- Keeps a pair of angular-contact bearings in its housing at the foot of an upright lift screw.
- Datum: the top face of the upper bearing. Its outer ring is 40 mm outside; its inner ring, 27 mm outside, turns.
- The housing is 60 mm outside, and its top face lies 0.5 mm below the datum. The ring of steel between 40 and 60 mm is free for fixing.
- A 26 mm pulley hub stands on the inner ring. A turning 60 mm flange begins 6 mm above the datum.
- Load: if the lift is driven onto its lower stop at full force, 6.3 kN pushes the bearings up and out. Otherwise the cap only has to clamp the outer rings.
- Three per robot, 900 a year. Dry, with some dust.

The rare overload sets the thickness and the flange above limits it. I take 4.76 mm S355, laser-cut, which leaves 1.24 mm under the turning flange. My estimate at 6.3 kN is 231 MPa against a yield of 355, to be confirmed by a test.

The 35 mm bore leaves 2.5 mm of bearing on the outer ring: 6,300 N over 295 mm² is 21 MPa. It also clears the inner ring by 4 mm all round. The cap is flat; because the rings stand 0.5 mm proud, the screws press on them and not on the housing.

Four M3 screws sit on a 50 mm circle, in the middle of the housing's wall. Each takes 1.6 kN at the overload, or 315 MPa on its 5 mm² section, so they must be high-strength screws. Their heads are countersunk, since 1.24 mm leaves no room for any other. The outside is 62 mm. Parts are tumbled, then zinc plated.

The part in CadQuery (millimetres):

```python
"""Bearing cap."""

from math import cos, radians, sin
import cadquery as cq


def polar(r, angle, centre=(0, 0)):
    return centre[0] + r * cos(radians(angle)), centre[1] + r * sin(radians(angle))


def circle_of(count, d, start=0, centre=(0, 0)):
    return [polar(d / 2, start + k * 360 / count, centre) for k in range(count)]


def sunk(face, spots, m):
    """Seats for ISO 10642 screws."""
    return face.pushPoints(spots).cskHole(CLEAR[m], 2.24 * m, 90)


CLEAR = {3: 3.4, 4: 4.5, 5: 5.5, 6: 6.6, 8: 9}
CAP_BOLTS = circle_of(4, 50)
CAP_T = 4.76

part = cq.Workplane("XY").circle(62 / 2).circle(35 / 2).extrude(CAP_T)

result = sunk(part.faces(">Z").workplane(), CAP_BOLTS, 3)
```
